Please design a holder that keeps a cable harness standing off the back of a motor inside a robot's shoulder. It turns with the motor, while the free loop of cables beyond it bends through 225°.

Datum: the motor's axis and its flat back face, heights measured away from the motor. Two M5 threads, 9 mm deep, lie on a 46 mm radius at +50° and −50°. A brake 80 mm across stands 17 mm high; plugs on the side away from the threads reach 36 mm.

The harness is held by a rubber block made for a window 44 × 16 mm, R5.5, 8 mm deep. Its centre belongs 28 mm from the axis at 0°, long side square to that radius, between 54.5 and 62.5 mm high.

A fixed ring with a 110 mm bore is slid over everything at assembly. The moving loop comes within 2 mm of the holder, so nothing may catch it. Loads are only the pull of the cables. Yearly need: 300.

A small frame on two tall posts would waste most of a milled block, and 300 a year won't pay for a mould. Sintered PA12 makes it in one piece, light and kind to cables.

The frame is 8 mm thick, like the rubber block, with a 4 mm rim round the window. A bar 14 mm wide joins it to the posts. The bar's ends reach 46 + 7 = 53 mm from the axis, which leaves 2 mm inside the ring's 55 mm radius.

The posts are 10 mm across and 62.5 mm high overall. Their inner sides lie 41 mm from the axis, 1 mm clear of the brake.

Two M5 × 65 screws run down through the posts. Their heads are sunk 5.5 mm, and 65 − 57 = 8 mm of thread enters the motor. The outer edges facing the loop are rounded to 1.5 mm, and the cables meet no head. The mouths of the two screw holes, 9.5 mm across, face the loop too, and it could rub on square edges there. They are rounded to 0.5 mm, since the outer round leaves only 7 − 4.75 − 1.5 = 0.75 mm of flat beside them.

CAD program (FreeCAD, mm):

```python
"""Shoulder guide. A frame for the harness's rubber block, the grommet, on two posts that stand on the back of the motor of J2, the shoulder joint. Toward the harness's loop it has round outer edges, and sunk screws in holes with round mouths. The motor's axis is z, but z = 0 is the face toward the loop, 62.5 from the motor's back, and z runs toward the motor."""

import math
import FreeCAD as App
import Part
from FreeCAD import Vector

CLEAR = {2.5: 2.9, 3: 3.4, 4: 4.5, 5: 5.5, 6: 6.6, 8: 9.0}
COUNTERBORE = {2.5: 5, 3: 6.2, 4: 8, 5: 9.5, 6: 11, 8: 14}


class J2_UNIT:
    depth = 14.5


class LARGE_INPUT:  # where a motor shaft is screwed to the J1 and J2 units
    end = 8


SPRING_ROOM, TAIL_PILOT = 1, 1  # the wave washer's working height behind the rear bearing; the spigots of brake and encoder


class LARGE:  # J1 and J2
    """A motor that is built in the shop round a frameless stator and rotor, with the heights of its faces."""
    wound, top = 27, 1
    reach = 4.5
    bearing = (40, 52, 7)
    wall = top - wound - 1
    bearing_z = wall - bearing[2]
    back = bearing_z - SPRING_ROOM - TAIL_PILOT


CHEEK_WINDOW = (44, 16)
GROMMET = 8
HUB_HALF = 52


class GUIDE:  # it holds the harness on the upper arm's side of J2
    x, z = 28, -65.5
    rim, post, bar = 4, 10, 14
    edge, mouth, sink = 1.5, 0.5, 5.5
    r, angle, m = 46, 50, 5


def polar(r, angle):
    return r * math.cos(math.radians(angle)), r * math.sin(math.radians(angle))


def drilled(points, m, depth, sink):
    """Clearance holes for screws of size m, counterbored sink deep."""
    holes = []
    for px, py in points:
        holes.append(Part.makeCylinder(CLEAR[m] / 2, depth, Vector(px, py, 0)))
        holes.append(Part.makeCylinder(COUNTERBORE[m] / 2, sink, Vector(px, py, 0)))
    return holes


def cheek_window(grow=0):
    """The window as a block as high as the grommet, its long side along y."""
    length, width = (size + 2 * grow for size in CHEEK_WINDOW)
    block = Part.makeBox(width, length, GROMMET, Vector(GUIDE.x - width / 2, -length / 2, 0))
    upright = [e for e in block.Edges if abs(e.Vertexes[0].Z - e.Vertexes[1].Z) > GROMMET / 2]
    return block.makeFillet(5.5 + grow, upright)


GUIDE_POSTS = [polar(GUIDE.r, way * GUIDE.angle) for way in (1, -1)]
J2_MOTOR_Z = HUB_HALF - J2_UNIT.depth - LARGE_INPUT.end - LARGE.reach

(x, y), high = GUIDE_POSTS[0], J2_MOTOR_Z + LARGE.back - GUIDE.z + GROMMET

# the bar that carries the posts
r = GUIDE.bar / 2
slot = Part.Wire([
    Part.LineSegment(Vector(x + r, -y, 0), Vector(x + r, y, 0)).toShape(),
    Part.Arc(Vector(x + r, y, 0), Vector(x, y + r, 0), Vector(x - r, y, 0)).toShape(),
    Part.LineSegment(Vector(x - r, y, 0), Vector(x - r, -y, 0)).toShape(),
    Part.Arc(Vector(x - r, -y, 0), Vector(x, -y - r, 0), Vector(x + r, -y, 0)).toShape(),
])
bar = Part.Face(slot).extrude(Vector(0, 0, GROMMET))

guide = cheek_window(GUIDE.rim).fuse(bar).removeSplitter()
guide = guide.makeFillet(GUIDE.edge, [e for e in guide.Edges if abs(e.CenterOfMass.z) < 1e-6])
guide = guide.cut(cheek_window())

posts = [Part.makeCylinder(GUIDE.post / 2, high, Vector(px, py, 0)) for px, py in GUIDE_POSTS]
guide = guide.fuse(posts).removeSplitter()
guide = guide.cut(drilled(GUIDE_POSTS, GUIDE.m, high, GUIDE.sink)).removeSplitter()

# the screw holes' mouths on the face toward the loop
mouths = [e for e in guide.Edges
          if isinstance(e.Curve, Part.Circle)
          and abs(e.Curve.Center.z) < 1e-6
          and abs(e.Curve.Radius - COUNTERBORE[GUIDE.m] / 2) < 1e-6]
guide = guide.makeFillet(GUIDE.mouth, mouths)

result = guide
Part.show(result)
```
